Along each side of a mobile robot's frame, a member carries the deck and anchors the tow coupling. Measured along it from the robot's middle, 18 mm round deck supports stand on its top at -305, -230 and 30 mm. Cross ties 25.4 mm square meet its inner side at 129.7 and 307.3 either way, and a short bracket of the same section meets its outer side at 272. A plastic cover is held down on top by M5 screws at 130 either way. Sheet-steel walls support it from below. The ends must reach the outer faces of the last ties, at 320, and stay inside the cover at 360.

The coupling's jerk puts 1 kN on each member, 67 mm below its top, through the two rear supports. The deck carries 1200 N in all. 200 are needed a year.

Ties meet this member from the side and supports stand on top, so I want flat faces that match a 25.4 mm tie. Square tube of 25.4 x 2.1 mm in S235, sawn to 640 mm, gives them, and its ends finish flush with the last ties.

The tow jerk is the hard case. 1 kN at 67 mm makes 67 N m. If the tube had to take all of it alone, with a section modulus of about 1300 mm³, it would see about 50 MPa. The walls below take part of that, so the section is ample.

The cover's M5 screws need more thread than a 2.1 mm wall offers. Two 7 mm holes in the top wall, 130 mm each side of the middle, take blind rivet nuts instead. They go through that wall only, so the underside stays whole. The supports need no holes, since they are welded on. The open ends are closed with plugs.

CAD program (build123d, mm):

```python
"""Top rail. It lies along z, with the robot's middle at z = 0, and its top faces +y."""

from build123d import *

TUBE, TUBE_WALL, TUBE_R = 25.4, 2.1, 3
FRAME_NUT_HOLE = 7
RAIL_X = 320
COVER_SCREWS_X = (-130, 130)
UP = (Align.CENTER, Align.CENTER, Align.MIN)


def facing(at, way, x=None):
    """A place whose z axis points along way."""
    return Location(Plane(at, x_dir=x or ((0, 1, 0) if abs(way[0]) > 0.5 else (1, 0, 0)), z_dir=way))


def tube(w, h, length):
    """Rectangular tube along z, about the origin."""
    with BuildPart() as part:
        with BuildSketch():
            RectangleRounded(w, h, TUBE_R)
            RectangleRounded(w - 2 * TUBE_WALL, h - 2 * TUBE_WALL, TUBE_R - TUBE_WALL, mode=Mode.SUBTRACT)
        extrude(amount=length / 2, both=True)
    return part.part


w = TUBE
h = TUBE
length = 2 * RAIL_X
holes = [(FRAME_NUT_HOLE, x, 1) for x in COVER_SCREWS_X]

with BuildPart() as part:
    add(tube(w, h, length))
    for d, z, wall in holes:
        with Locations(facing((0, 0, z), (0, wall, 0))):
            Cylinder(d / 2, h, align=UP, mode=Mode.SUBTRACT)

result = part.part
```
